- Leads 4.5 mm steel balls back through the carriage of a linear axis, from one end to the other.
- Sits in a bore of 8.2 mm that runs the carriage's full 148 mm. The carriage is aluminium.
- A cap at each end closes the bore round a ball way of about 5 mm. The caps must seat on the carriage, not on this part.
- At mid-length a grease way of 4.2 mm crosses the bore and ends blind 3 mm beyond it. Grease has to reach the balls here, and nobody will check which way round the part was put in.
- Balls roll through at up to 2 m/s in both directions, unloaded.
- Needed: 1,200 a year.

Balls running in a bare aluminium bore would rattle and wear it, so the liner is acetal, sawn from tube and turned. The outside is 8 mm, which slides into the 8.2 mm bore. The 5 mm inside gives a ball half a millimetre of play. Both mouths widen to 5.8 mm so that a ball coming from a cap meets no edge.

Length is 147.4 mm, 0.6 mm short of the carriage. Acetal grows about 0.013 mm more than aluminium over this length for each degree, so the gap lasts for some 45 degrees of warming.

A groove 4 mm wide and 0.5 mm deep runs round the middle, where the grease way crosses. Grease flows round the tube in it to the far side, and enters through a 2 mm port drilled through both walls. The tube can therefore lie at any angle.

The model, in FreeCAD:

```python
"""Return tube."""

import FreeCAD as App
import Part
from FreeCAD import Vector

TUBE_D = 8
TUBE_BORE = 5
TUBE_PORT, TUBE_GROOVE_W, TUBE_GROOVE_D, TUBE_MOUTH = 2, 4, 7, 5.8  # a groove takes the grease to the ports, however the tube lies
CARRIAGE_L = 148
INSET_L = CARRIAGE_L - 0.6  # the tube stays short of the caps' seats on the carriage
BACK = Vector(0, 1, 0)
SIDES = (-1, 1)


def drilled(shape, point, normal, d, depth):
    return shape.cut(Part.makeCylinder(d / 2, depth, point, -normal))


def sunk(shape, point, normal, d, mouth):
    depth = (mouth - d) / 2
    return shape.cut(Part.makeCone(d / 2, mouth / 2, depth, point - normal * depth, normal))


tube = Part.makeCylinder(TUBE_D / 2, INSET_L, Vector(0, 0, -INSET_L / 2))
groove_base = Vector(0, 0, -TUBE_GROOVE_W / 2)
groove = Part.makeCylinder(TUBE_D, TUBE_GROOVE_W, groove_base)
groove = groove.cut(Part.makeCylinder(TUBE_GROOVE_D / 2, TUBE_GROOVE_W, groove_base))
tube = tube.cut(groove)
tube = drilled(tube, Vector(0, 0, INSET_L), Vector(0, 0, 1), TUBE_BORE, 2 * INSET_L)
for s in SIDES:
    tube = sunk(tube, Vector(0, 0, s * INSET_L / 2), Vector(0, 0, s), TUBE_BORE, TUBE_MOUTH)
tube = drilled(tube, Vector(0, TUBE_D / 2, 0), BACK, TUBE_PORT, TUBE_D)

result = tube.removeSplitter()
Part.show(result)
```
